- Hand latch that keeps a drone's folding arm spread. 800 a year; outdoors, wet and dusty, worked by thumb.
- Datum: arm axis in the hinge's butting face; x outward, z up, mm.
- It turns on a 3 mm pin at x 16, z 25, through a lug 10 wide from x 0 to 21 on the swinging half. Shut, it rests on a face at z 21, x 0 to 5.
- It hooks behind a tooth on the fixed half: back face at x -5.5, 7 wide, top at z 26.5, with a ramp on the outer side. The arm must latch by itself as it comes up, and play must be adjustable.
- A spring, 7.5 across, pushes up with 12 N at x 33, z 30.5.
- Opening swing 18.5 degrees, up to a stop screw's head, 5.5 across, beside the lug at x 10.5, z 34.5. Below the tail, the spring's pad tops out at z 19.5 as far as x 38.5, and the socket at z 17.5 beyond.
- The tooth pulls 46 N at rest and 115 N in a hard landing.

The lever has to surround the lug, hook the tooth and leave a thumb something to press, so I make it a frame 20 mm wide. It is milled from 7075: profiled on its side, then windowed from above. The window is 10.4 mm wide, 0.2 mm clear of each side of the lug.

The cross bar is 4.8 mm thick and 8.5 high. At 115 N over about 15 mm it bends to roughly 20 MPa beside its threaded hole. That M3 hole takes a set screw, which closes the 0.3 mm gap to the tooth. It sits at z 25.5, just above the pin, so the arm's pull draws the latch shut. A 2 mm chamfer under the nose rides up the tooth's ramp.

The tail climbs outward to x 52, and its tip still clears the socket by about 4 mm when pressed down. There, 12 N x 17 / 34 makes 6 N for the thumb at first; as the spring shortens, this rises to about 14 N. Both hold while the other hand lifts the arm. If the arm is left hanging on the tooth, friction of about 0.2 adds 46 N x 0.2 x 21.5 / 34, about 6 N, until the bar is clear. A shallow round seat keeps the spring in place.

The model, in CadQuery:

```python
"""Latch lever. A frame round the lug: its cross bar drops behind the tooth, and a thumb on the tail lifts it.

The tooth bears above the lever's pin, so the arm's weight draws the latch shut."""

import cadquery as cq

FLANGE_TOP = 21
LUG_R = 10.5
LUG_HALF = 5
LEVER_X, LEVER_Z, LEVER_HALF, LEVER_TOP, LEVER_TIP, LEVER_PIN_D = 16, 25, 10, 29.5, 52, 3
TOOTH_X = -5.5
LATCH_PLAY = 0.3
LATCH_BAR = 4.8
ADJUSTER_Z = 25.5
SPRING_X = 33
SPRING_Z = 16.5
SPRING_L = 14
SPRING_D = 7.5
LEVER_DIMPLE = (27, 28, 2.5)
SIDES = (1, -1)


def outline(points):
    """A sketch of a polygon; a third number rounds that corner."""
    corners = [p[:2] for p in points]
    sketch = cq.Sketch().polygon(corners + corners[:1])
    for p in points:
        if len(p) > 2:
            sketch.reset().vertices(cq.selectors.NearestToPointSelector((*p[:2], 0))).fillet(p[2])
    return sketch.reset()


LEVER_NOSE = TOOTH_X - LATCH_PLAY - LATCH_BAR

bar = TOOTH_X - LATCH_PLAY
side = [(LEVER_NOSE, FLANGE_TOP + 2), (LEVER_NOSE + 2, FLANGE_TOP), (20, FLANGE_TOP, 4), (39, 31.5, 6), (LEVER_TIP, 33.5, 1),
        (LEVER_TIP, 37, 1), (37, 35, 6), (23, LEVER_TOP, 8), (LEVER_NOSE, LEVER_TOP, 1.5)]
end = 2 * LUG_R + 2.5

lever = cq.Workplane("XZ").placeSketch(outline(side)).extrude(LEVER_HALF, both=True)

window = (
    cq.Workplane("XY", origin=((end + bar) / 2, 0, FLANGE_TOP))
    .rect(end - bar, 2 * LUG_HALF + 0.4)
    .extrude(20)
    .edges("|Z")
    .fillet(1.6)
)
slot = cq.Workplane("XY", origin=(43, 0, FLANGE_TOP)).slot2D(12, 4.5, 90).extrude(20)
spring = (
    cq.Workplane("XY", origin=(SPRING_X, 0, SPRING_Z + SPRING_L - 10))
    .circle((SPRING_D + 1) / 2)
    .extrude(10)
)
pin = (
    cq.Workplane("XZ", origin=(LEVER_X, 0, LEVER_Z))
    .circle(LEVER_PIN_D / 2)
    .extrude(LEVER_HALF, both=True)
)
lever = lever.cut(window).cut(slot).cut(spring).cut(pin)

for s in SIDES:
    dimple = (
        cq.Workplane("XZ", origin=(LEVER_DIMPLE[0], s * LEVER_HALF, LEVER_DIMPLE[1]))
        .circle(LEVER_DIMPLE[2] / 2)
        .extrude(s * 1.5)
    )
    lever = lever.cut(dimple)

adjuster = cq.Workplane("YZ", origin=(LEVER_NOSE, 0, ADJUSTER_Z)).circle(3 / 2).extrude(LATCH_BAR)
lever = lever.cut(adjuster)

result = lever
```
